This block joins a ball launcher's column to the lip and legs that hang it on a table. Positions are from the column's axis (x right, y rearward), and depths are below the lip's underside. A 49.5 mm tube passes through, with two 4.1 mm holes in its front, 6.5 and 18.5 mm down; the lip has M4 studs, 25 mm long, at (±16, −29), with weld collars 5.5 mm across and 1 mm high. Two 12 mm legs turn by hand at (±31.5, −27), held between 16 mm washers under M8 heads, 8 mm down, and spring washers 25 mm down. A clamp shoe, 18.6 mm wide with its back at y 28.5 and its rear corners rounded to 1.5 mm, is pushed forward by an M6 knob 12.5 mm down. The table's end lies at y −39. Each leg brings a moment of 5 N m, a head cable is clipped to the block's left rear with an M4 screw, and 1,000 blocks are needed a year.

So many crossing holes, at only 1,000 a year, point to milling from plate. I choose 6061-T6, black anodised, 25 mm thick, with nearly all the work done from above and below and the side holes drilled in a jig.

The bore is 49.6 mm for an easy fit on the tube, with about 7 mm of wall at its sides. Two dowels pressed in from the front peg the tube. A 20 mm slot behind the bore gives the shoe its place, with 0.2 mm free at the slot's 3 mm corner rounds, where it is tightest, and the knob has 9 mm of thread behind it.

The front corners are cut down by 8 mm. Washer and M8 head take 6 mm, so they stay clear under the lip. Each leg then has 17 mm of bearing: 5 N m over about 11 mm gives 450 N, which is light.

Counterbores hide the lip's nuts. The thinnest place is 1.9 mm, outside each leg hole. The legs' main forces run fore and aft, where there is 5.9 mm in front.

The part in CadQuery (millimetres):

```python
"""Mount block, about the column's axis; z = 0 at its underside, 25 below the lip's.

LIP_TOP, BLOCK_TOP, BLOCK_Z, BLOCK_PIN_Z and KNOB_Z are heights above the launcher's feet.
"""

import cadquery as cq

LOWER_SEAT = 49.5
LEAD_IN = 0.6
LIP_T = 3
LIP_HALF = 39.5
LIP_TOP = 283
BLOCK_TOP, BLOCK_H, BLOCK_FRONT, BLOCK_REAR = LIP_TOP - LIP_T, 25, -39, 38
BLOCK_Z = BLOCK_TOP - BLOCK_H
COLLAR_R, SHOULDER_Y, CLAMP_HALF = 30, -18, 8
BLOCK_ROUND, BLOCK_SEAT = 3, LOWER_SEAT + 0.1
LEDGE_X, LEDGE_Y, LEDGE_DEEP, LEDGE_ROUND = 21.5, -18, 8, 6  # room for the legs' screws
LIP_STUDS = [(-16, -29), (16, -29)]
LIP_STUD_HOLE = 4.8
LIP_NUT_BORE = 11
LIP_NUT_SINK = 7
WELD_RECESS = (6.5, 2.5)  # diameter and depth, for the studs' collars
BLOCK_PIN_Z, KNOB_Z = (BLOCK_Z + 6.5, BLOCK_TOP - 6.5), BLOCK_Z + BLOCK_H / 2
BLOCK_PIN_SEAT = 3.98
SHOE_BACK = 28.5
KEYWAY_HALF, KEYWAY_Y, KEYWAY_ROUND = 10, SHOE_BACK + 0.5, 3
LEG_D = 12
LEG_X = 31.5
LEG_Y = -27
LEG_PLAY = 0.2
Z = cq.Vector(0, 0, 1)


def both_sides(points):
    """The right half of an outline, closed by its mirror image."""
    return [*points, *[(-x, y) for x, y in points[::-1]]]


BLOCK_OUTLINE = both_sides([(LIP_HALF, BLOCK_FRONT), (LIP_HALF, SHOULDER_Y), (COLLAR_R - 3, 20), (CLAMP_HALF, BLOCK_REAR)])
CLIP_FACE = (cq.Vector(*BLOCK_OUTLINE[4]) - cq.Vector(*BLOCK_OUTLINE[5])).normalized()  # along the rear left face, toward the knob
BLOCK_CLIP = cq.Plane(
    origin=cq.Vector(*BLOCK_OUTLINE[4], KNOB_Z - BLOCK_Z) - CLIP_FACE * 17,
    xDir=CLIP_FACE,
    normal=Z.cross(CLIP_FACE),
)
CLIP_TAP = 9

top = cq.Workplane("XY", origin=(0, 0, BLOCK_H))
underside = cq.Workplane(cq.Plane(origin=(0, 0, 0), xDir=(1, 0, 0), normal=(0, 0, -1)))  # its y runs to the front
front = cq.Workplane("XZ", origin=(0, BLOCK_FRONT, 0))
rear = cq.Workplane(cq.Plane(origin=(0, BLOCK_REAR, KNOB_Z - BLOCK_Z), xDir=(1, 0, 0), normal=(0, 1, 0)))

ledges = (
    cq.Workplane("XY", origin=(0, 0, BLOCK_H - LEDGE_DEEP))
    .pushPoints([(s * (LEDGE_X + 15), LEDGE_Y - 15) for s in (-1, 1)])
    .rect(30, 30)
    .extrude(LEDGE_DEEP)
    .edges("|Z")
    .fillet(LEDGE_ROUND)
)
keyway = (
    cq.Workplane("XY")
    .center(0, KEYWAY_Y - KEYWAY_HALF)
    .rect(2 * KEYWAY_HALF, 2 * KEYWAY_HALF)
    .extrude(BLOCK_H)
    .edges("|Z")
    .fillet(KEYWAY_ROUND)
)

block = (
    cq.Workplane("XY")
    .polyline(BLOCK_OUTLINE)
    .close()
    .extrude(BLOCK_H)
    .edges("|Z")
    .fillet(BLOCK_ROUND)
    .cut(ledges)
    .copyWorkplane(underside)
    .cskHole(BLOCK_SEAT, BLOCK_SEAT + 2 * LEAD_IN, 90)
    .copyWorkplane(top)
    .pushPoints([(-LEG_X, LEG_Y), (LEG_X, LEG_Y)])
    .hole(LEG_D + LEG_PLAY)
    .cut(keyway)
    .copyWorkplane(underside)
    .pushPoints([(x, -y) for x, y in LIP_STUDS])
    .cboreHole(LIP_STUD_HOLE, LIP_NUT_BORE, LIP_NUT_SINK)
    .copyWorkplane(top)
    .pushPoints(LIP_STUDS)
    .hole(*WELD_RECESS)
    .copyWorkplane(cq.Workplane(BLOCK_CLIP))
    .hole(4, CLIP_TAP + 2)
    .copyWorkplane(front)
    .pushPoints([(0, z - BLOCK_Z) for z in BLOCK_PIN_Z])
    .hole(BLOCK_PIN_SEAT, 20)
    .copyWorkplane(rear)
    .hole(6, 20)
)

result = block
```
